At the rear end of each rubber track, a plain wheel turns the belt round, and this part is the wheel's body between hub and belt. The belt's inside runs at 147 mm from the axis, and its two rows of guide horns leave 26 mm between them; the hub offers a 70 mm spigot and a flange with six M10 threads on a 96 mm circle. The belt loads the wheel with up to 7.2 kN and carries grit onto it, and we build 200 wheels a year.

The horns decide the thickness: a 20 mm disc leaves 3 mm to each row, so they guide the belt without rubbing all the time. The rim is a plain circle of 147 mm radius. I use C45, which resists the grit better than mild steel, and cut it by laser; the screw holes are drilled.

A solid disc would weigh 10 kg. Eight 54 mm windows on a 192 mm circle bring it to 7.1 kg, and leave a 24 mm rim and spokes 19.5 mm wide at their narrowest. Even if one spoke took the whole 7.2 kN, it would see 7,200 / (19.5 × 20) = 18 MPa.

The bore has 0.4 mm of play on the spigot, and six 11 mm holes take the M10 screws.

The model, in build123d:

```python
"""Idler disc, without teeth. With toothed = True the same program draws the sprocket at the track's other end."""

from build123d import *

CLEAR = {3: 3.4, 4: 4.5, 5: 5.5, 6: 6.6, 8: 9, 10: 11, 12: 13.5}
TEETH = 16
TOOTH_H = 8
TRACK_IN = 147
DISC_T = 20
DISC_BORE = 70
DISC_BOLTS = 48
FLIP = Rot(180, 0, 0)
DOWN = (Align.CENTER, Align.CENTER, Align.MAX)


def bolt_circle(radius, count, z=0, start=0, down=False):
    """Places on a circle that look up, or down."""
    return [Rot(0, 0, start + 360 * k / count) * Pos(radius, 0, z) * (FLIP if down else Location()) for k in range(count)]


def holes(places, d, depth):
    with Locations(*places):
        Cylinder(d / 2, depth, align=DOWN, mode=Mode.SUBTRACT)


toothed = False

with BuildPart() as disc:
    with BuildSketch() as rim:
        Circle(TRACK_IN)
        if toothed:
            with PolarLocations(0, TEETH):
                Polygon((TRACK_IN - 4, -14), (TRACK_IN + TOOTH_H, -10), (TRACK_IN + TOOTH_H, 10), (TRACK_IN - 4, 14), align=None)
            fillet(rim.vertices(), 2)
        Circle(DISC_BORE / 2 + 0.2, mode=Mode.SUBTRACT)
        with PolarLocations(96, 8):
            Circle(27, mode=Mode.SUBTRACT)
    extrude(amount=DISC_T)
    holes(bolt_circle(DISC_BOLTS, 6, DISC_T), CLEAR[10], DISC_T)

result = disc.part
```
